Each finger of a water-driven soft hand needs a rigid plug that closes its rubber root and connects its hose; twenty a year are wanted. The datum is the centre of the root's end face, finger upward: above it is a 3 mm bore through at least 10 mm of soft silicone, and below it a fixed bar 7 mm high with a notch 6.4 mm wide, open to the front, into which the plug is laid sideways before a cover closes the front. Under the bar the palm is 8 mm deep, front to back. A steel hose nipple, its shank 2.5 across and 4 long, is to be bonded in from below. Water reaches 60 kPa and 70 °C, and a pull on the finger must not draw the plug out of the palm.

The plug has one end for the rubber and one for the bar. Upward goes a 6 mm tail with two barbs of 4.2 mm, which stretch the bore by 40 % and seal on it all round. The pressure pushes back with only 0.06 MPa × 13.9 mm² = 0.8 N.

Downward, a 6 mm neck lies in the notch with 0.2 mm on each side. Below the bar it widens to a collar 11 × 7.6 mm and 2.5 mm thick. The collar is wider than the notch, so a pull on the finger cannot draw the plug up out of the palm, and the flat sides keep it from turning in the 8 mm room. A tug on the hose is held only by the barbs' grip.

A 1.6 mm way runs through. At the bottom it opens to 2.7 mm for 5.5 mm, which leaves a 0.1 mm bond gap round the nipple and 1.65 mm of wall in the neck. Printed on its collar, the plug has its barbs free of supports. The resin must be a grade that bears 80 °C, because common ones soften in water of 70 °C.

The part in FreeCAD (millimetres):

```python
"""Root plug."""

import FreeCAD as App
import Part
from FreeCAD import Vector

FIT = 0.2  # play on each side between printed pieces
LEAD = 0.4  # lead-in chamfers
PALM_T = 12.5
COVER_T = 2
SEAM = 1
BACK_WALL = 1.5
PARTING = -COVER_T - SEAM
BACK = -PALM_T
FLOOR = BACK + BACK_WALL
BRIDGE_H = 7  # the bar under the roots
BOND = 0.1  # the nipple is set in epoxy, with this gap on each side
NIPPLE_D = 2.5
NIPPLE_L = 4
ROOT_H = PARTING - FLOOR
ROOT_BORE = 3  # the finger's one inlet, through the solid root into the first chamber
SPIGOT_L, SPIGOT_D, BEAD_D, BEAD_L = 6, 3.5, 4.2, 2  # two barbs, which stretch the root's bore by 40 %
NECK_D, COLLAR_W, COLLAR_T, COLLAR_R, WAY_D = 6, 11, 2.5, 1, 1.6
NIPPLE_SEAT = NIPPLE_L + 1.5
PLUG_L = BRIDGE_H + FIT + COLLAR_T
PLUG_PORT = Vector(0, 0, -PLUG_L)


def spigot():
    """A round, twice barbed tail. The root's own stretch seals on it all round and holds it at 0.6 bar, in the palm or out of it."""
    nose = Part.makeCylinder(SPIGOT_D / 2, SPIGOT_L - BEAD_L)
    barbs = [
        Part.makeCone(BEAD_D / 2, (ROOT_BORE - FIT) / 2, BEAD_L, Vector(0, 0, top - BEAD_L))
        for top in (SPIGOT_L - BEAD_L, SPIGOT_L)
    ]
    return nose.multiFuse(barbs).removeSplitter()


def collar():
    width = ROOT_H - 2 * FIT
    block = Part.makeBox(width, COLLAR_W, COLLAR_T, Vector(-width / 2, -COLLAR_W / 2, -PLUG_L))
    corners = [e for e in block.Edges if e.BoundBox.ZLength > COLLAR_T / 2]
    block = block.makeFillet(COLLAR_R, corners)
    rim = [e for e in block.Edges if abs(e.CenterOfMass.z + PLUG_L) < 1e-4]
    return block.makeChamfer(LEAD, rim)


neck = Part.makeCylinder(NECK_D / 2, PLUG_L, PLUG_PORT)
plug = neck.multiFuse([spigot(), collar()]).removeSplitter()
way = Part.makeCylinder(WAY_D / 2, PLUG_L + SPIGOT_L + 2, Vector(0, 0, -PLUG_L - 1))
plug = plug.cut(way)
plug = plug.cut(Part.makeCylinder(NIPPLE_D / 2 + BOND, NIPPLE_SEAT, PLUG_PORT))

result = plug.removeSplitter()
Part.show(result)
```
